On each sliding side of a carton conveyor, brackets carry an upper beam from the flank of a lower one. From the corner where the lower beam's outer face meets the plane of the upper beam's underside, the lower beam's slots are 23 and 63 mm down, and the upper beam's slots 51 and 91 mm out; all take M8 slot nuts. A long hex key for a belt's tensioning screw must pass along the beams 71 mm out and 8 mm down. If a carton jams, the upper belt is pushed outward with 2.7 kN, 20 mm above that plane, and one bracket may have to take it all. Forty brackets a year.

At forty a year, a sawn block of 6061-T6 with straight bores beats a weldment or a casting. The block is 109 mm out, 75 mm high and 20 mm thick.

Two M8 screws enter from the outer end and two from below, each in a 15 mm counterbore deep enough for short screws: 20 mm of metal is clamped against the lower beam and 10 mm under the upper one. All four bores lie in the middle plane and cross, so the walls beside them are only 2.5 mm thick.

The weakest section is at an upright bore, with 435 mm² left and a modulus of 7,000 mm³. The push acts 53 mm above its centroid: 2,700 × 53 / 7,000 + 2,700 / 435 = 27 MPa, about a tenth of yield.

A 9 mm cross hole between the upright bores lets the hex key through.

The model, in build123d:

```python
"""Side bracket."""

from build123d import *

RIGHT = (1, 0, 0)
LEFT = (-1, 0, 0)
BACK = (0, 1, 0)
UP = (0, 0, 1)
DOWN = (0, 0, -1)
BOTH = (-1, 1)
STANDING = (Align.CENTER, Align.CENTER, Align.MIN)
CUT = Mode.SUBTRACT
CLEAR = {3: 3.4, 4: 4.5, 5: 5.5, 6: 6.6, 8: 9, 10: 11}
COUNTERBORE = {5: 10, 6: 11, 8: 15}
GRID = 40
SLOT = GRID / 2
SHAFT_Z = 872
OUTER_FACE = 321
SIDE_X = 392
SIDE_Z = 915
JACK_OFF = 8
BRACKET_T, BRACKET_DROP, BRACKET_SEAT, BRACKET_ROOF = 20, 75, 20, 10


def at(origin, z=UP, x=None, side=1):
    """A place with its Z and X directions; side -1 gives its twin on the left."""
    flip = lambda v: Vector(side * Vector(v).X, Vector(v).Y, Vector(v).Z)
    x = x or (BACK if abs(Vector(z).X) > 0.7 else RIGHT)
    across = Vector(x) - Vector(z) * Vector(x).dot(Vector(z))
    return Plane(flip(origin), flip(across), flip(z)).location


def block(x0, x1, y0, y1, z0, z1, mode=Mode.ADD):
    with Locations(((x0 + x1) / 2, (y0 + y1) / 2, (z0 + z1) / 2)):
        Box(abs(x1 - x0), abs(y1 - y0), abs(z1 - z0), mode=mode)


def boss(d, spots, length, way=UP, mode=Mode.ADD):
    with Locations(*[at(spot, way) for spot in spots]):
        Cylinder(d / 2, length, align=STANDING, mode=mode)


def drill(d, spots, depth, way=DOWN):
    boss(d, spots, depth, way, CUT)


def counterbore(size, spots, sink, depth, way=DOWN):
    drill(COUNTERBORE[size], spots, sink, way)
    drill(CLEAR[size], spots, depth, way)


width = 109
roof_slots = BOTH

with BuildPart() as part:
    block(0, width, -BRACKET_T / 2, BRACKET_T / 2, -BRACKET_DROP, 0)
    counterbore(8, [(width, 0, SHAFT_Z + k * SLOT - SIDE_Z) for k in BOTH], width - BRACKET_SEAT, width, LEFT)
    counterbore(8, [(SIDE_X + k * SLOT - OUTER_FACE, 0, -BRACKET_DROP) for k in roof_slots], BRACKET_DROP - BRACKET_ROOF, BRACKET_DROP, UP)
    if roof_slots == BOTH:
        drill(CLEAR[8], [(SIDE_X - OUTER_FACE, -BRACKET_T / 2, -JACK_OFF)], BRACKET_T, BACK)  # for the jack screw's key

result = part.part
```
